Under a parts trolley an RFID tag sits on a small plate. One end of that plate is held by the trolley's centre channel; this piece holds the other.

The datum is the trolley's middle, with z from the floor.
- It runs between two cross tubes with inner faces at x = ±217, from z 270 to 300.
- The tag's plate is 60 wide and 3 thick, at z 275 to 278. It ends at y = 158, centred on x = 90, and is welded edge to edge.
- Plate and tag weigh 0.3 kg, half of it carried here.
- The load platform begins at z = 300. The cart passes below, up to z = 254.
- The tag's height may change by no more than 1 mm.
- Damp floors, indoors.
- Yearly need: 200.

The job is light: a flat link between two tubes, with one edge to weld a plate to. Flat bar of stainless 304 does it with two square saw cuts, and needs no coating against damp.

It is 3 thick like the tag's plate, so the two meet edge to edge at one height. It is 434 long to fill the gap between the tubes, and 60 wide, which gives a weld of that length at each end.

The bar weighs 0.62 kg. With its share of plate and tag it would sag about 0.3 mm even on loose supports, inside the 1 mm allowed. Lying flat at z = 275, it stays 21 above the passing cart and 22 below the load.

The part in OpenSCAD (millimetres):

```openscad
// Strake. The origin is the middle of its underside, which lies at x = 0, y = 188, z = 275 from the brief's datum.

$fn = 96;

FRAME_L = 500;
BAR = 3;
BEAM = 30;
BEAM_IN = FRAME_L / 2 - BAR - BEAM;
STRAKE_W = 60;

length = 2 * BEAM_IN;
width = STRAKE_W;
t = BAR;

translate([-length / 2, -width / 2, 0])
    cube([length, width, t]);
```
